- Hinge pin between two cast zinc links of a robot's track.
- The links' interleaved knuckles form a 1.5 mm hole, 45 mm long from face to face. Its mouths have a 0.25 mm chamfer.
- Datum: the outer face, where the pin goes in. The first knuckle is 3.15 mm long and belongs to the link that must hold the pin; all the others on that link may be loose, and the neighbouring link has to swing freely.
- Nothing may stick out at the far face. At the near face there is 1 mm of room.
- The knuckles are seldom exactly in line when the pin is pushed in.
- Pull in the track: 50 N at most, shared by the knuckles. Dry use, with some grit.
- Pushed in with pliers, drawn once for repair, then thrown away.
- 328,000 a year.

Shear is no issue: even if only two planes of 1.54 mm² took the 50 N, it would be 16 MPa. What matters is that the pin stays in, goes in easily and costs next to nothing. Cold heading from 304 wire gives all three without cutting, and stainless needs no coating that would rub off in the hinge.

The shank is 1.4 mm, which leaves 0.1 mm in the hole for the links to swing. Just under the head a 3 mm knurl of 1.6 mm bites into the first knuckle and ends before the next one, so only the holding link is gripped. A 0.3 mm cone leads it in.

The tip tapers to 0.8 mm over its last 0.8 mm and draws misaligned knuckles into line. Under the head the pin measures 44.8 mm, so it ends 0.2 mm inside the far face. The head is 2.4 mm across and 0.6 mm high: it stops the pin at depth and gives the pliers something to press on.

The part in OpenSCAD (millimetres):

```openscad
// Track pin. The underside of its head lies on z = 0; the knurl grips the outermost knuckle of its own link.

$fn = 96;

EDGE = 0.3;  // radius round the top of the head
LINK_W = 45;
PIN_D = 1.4;
PIN_HEAD_D = 2.4;
PIN_HEAD = 0.6;
KNURL_D = 1.6;
KNURL_L = 3;
KNURL_LEAD = 0.3;
PIN_TIP_D = 0.8;
PIN_POINT = 0.8;
PIN_L = LINK_W - 0.2;

module pin() {
    rotate_extrude()
        polygon(concat(
            [
                // point and shank
                [0, -PIN_L],
                [PIN_TIP_D / 2, -PIN_L],
                [PIN_D / 2, -PIN_L + PIN_POINT],
                // knurl with its lead
                [PIN_D / 2, -KNURL_L - KNURL_LEAD],
                [KNURL_D / 2, -KNURL_L],
                [KNURL_D / 2, 0],
                // head
                [PIN_HEAD_D / 2, 0]
            ],
            [for (i = [0 : 24])
                let (a = i * 90 / 24)
                [PIN_HEAD_D / 2 - EDGE + EDGE * cos(a), PIN_HEAD - EDGE + EDGE * sin(a)]],
            [[0, PIN_HEAD]]
        ));
}

pin();
```
